On the side of a robot's forearm, a cover protects two loose 5 mm motor leads that must be free to twist as the wrist bends. Measured from the wrist axis in the cover's joint face, they come out of the forearm 172 mm toward the elbow, run along the middle, circle the axis low down out to 32.3 mm, turn back in a bend that reaches 90 mm toward the elbow, and rise to about 19.8 mm as they return to the axis. Four M5 threads lie at 113 and 247 mm toward the elbow, 32 mm to each side; the joint has a soft sponge seal held at 2 mm by spacers, the cover must keep out dust and splashes and bear a leaning hand of 100 N, and the yearly need is 1,500.

The leads need a smooth room with no edges to chafe on, and the cover must press a seal far from its screws: the nose reaches 151 mm beyond the nearest pair. A deep cast tray is much stiffer over that length than a flat lid.

It is A356, gravity die cast with 3° of draft, then faced and drilled. It is about 303 by 76 mm and 24 mm high, with a 4 mm top and 4.5 mm sides. The room inside is 20 mm high and 67 mm wide at the joint, which clears the lead loop by about 1 mm and its highest point by only 0.2 mm, so a lead may brush the smooth roof there. The room narrows to 36 mm at the screws to leave 5 mm of metal beside their counterbores, which are open to the sides. Facing the joint leaves a sharp rim round the room, level with the lead loop and 1 mm from it, where a twisting lead would chafe. That inner edge is therefore rounded to 0.5 mm after facing, which still leaves about 4 mm of flat face for the seal.

Both ends slope down outside and inside together, so the wall stays even for casting. The screw heads sit 11 mm above the joint. Paint protects the outside.

The model, in CadQuery:

```python
"""Forearm side cover."""

import math
import cadquery as cq

CLEAR = {3: 3.4, 4: 4.5, 5: 5.5, 6: 6.6, 8: 9, 10: 11, 12: 13.5, 16: 18}
COVER_STOCK = 2
SIDE_RIM_R = 0.5  # on the room's edge at the joint, rounded after facing
SIDE_COVER_SCREWS = [(x, z) for x in (113, 247) for z in (-32, 32)]
SIDE_COVER_R, SIDE_COVER_L, SIDE_COVER_H, SIDE_COVER_END_H, SIDE_COVER_SLOPE_X, SIDE_COVER_NOSE_X, SIDE_CHANNEL_R, SIDE_CHANNEL_H = 38, 265, 24, 8, 223, -14, 33.5, 20
CHANNEL_HALF = [(256, 18, 7), (239, 18, 8), (229, SIDE_CHANNEL_R, 8), (131, SIDE_CHANNEL_R, 8), (121, 18, 8), (105, 18, 8), (95, SIDE_CHANNEL_R, 8), (-SIDE_CHANNEL_R, SIDE_CHANNEL_R, 33)]  # waisted between the counterbores
SIDE_CHANNEL = CHANNEL_HALF + [(x, -y, r) for x, y, r in CHANNEL_HALF[::-1]]


def outline(plan, corners):
    """Draws a closed wire through corners (u, v, radius)."""
    points = [cq.Vector(u, v) for u, v, _ in corners]
    for k, p in enumerate(points):
        r = corners[k][2]
        a, b = (points[k - 1] - p).normalized(), (points[(k + 1) % len(points)] - p).normalized()
        half = a.getAngle(b) / 2
        start = p + a * (r / math.tan(half))
        middle = p + (a + b).normalized() * (r / math.sin(half) - r)
        end = p + b * (r / math.tan(half))
        plan = plan.lineTo(start.x, start.y) if k else plan.moveTo(start.x, start.y)
        plan = plan.threePointArc((middle.x, middle.y), (end.x, end.y))
    return plan.close()


def side_cover_plan(plan):
    return (
        plan.moveTo(0, -SIDE_COVER_R)
        .lineTo(SIDE_COVER_L - 7, -SIDE_COVER_R)
        .tangentArcPoint((SIDE_COVER_L, 7 - SIDE_COVER_R), relative=False)
        .lineTo(SIDE_COVER_L, SIDE_COVER_R - 7)
        .tangentArcPoint((SIDE_COVER_L - 7, SIDE_COVER_R), relative=False)
        .lineTo(0, SIDE_COVER_R)
        .threePointArc((-SIDE_COVER_R, 0), (0, -SIDE_COVER_R))
        .close()
    )


def crowned(plan, height, edge_r):
    """The side cover's outside or inside, which slopes away at both ends."""
    end_h = height - SIDE_COVER_H + SIDE_COVER_END_H
    crown = plan.extrude(height + COVER_STOCK, taper=3).faces(">Z").edges().fillet(edge_r)
    for start, end in ((SIDE_COVER_SLOPE_X, SIDE_COVER_L + 2), (SIDE_COVER_NOSE_X, -SIDE_COVER_R - 2)):
        slope = (
            cq.Workplane("XZ")
            .polyline([(start, height), (end, end_h), (end, height + 1), (start, height + 1)])
            .close()
            .extrude(50, both=True)
        )
        crown = crown.cut(slope)
    return crown


# As cast: a crowned lid over the loop of the motor leads.
stock = cq.Workplane("XY", origin=(0, 0, -COVER_STOCK))
outside = crowned(side_cover_plan(stock), SIDE_COVER_H, 4)
inside = crowned(outline(stock, SIDE_CHANNEL), SIDE_CHANNEL_H, 3)
cover = outside.cut(inside)

# The joint is faced at z = 0
cover = cover.cut(cq.Workplane("XY", origin=(0, 0, -10)).box(700, 100, 10, centered=(True, True, False)))
rim = cover.faces("<Z").val().innerWires()[0]
cover = cover.newObject(rim.Edges()).fillet(SIDE_RIM_R)  # the leads twist beside this rim

result = (
    cover.copyWorkplane(cq.Workplane("XY", origin=(0, 0, SIDE_COVER_H)))
    .pushPoints(SIDE_COVER_SCREWS)
    .cboreHole(CLEAR[5], 18, 13, SIDE_COVER_H)
)
```
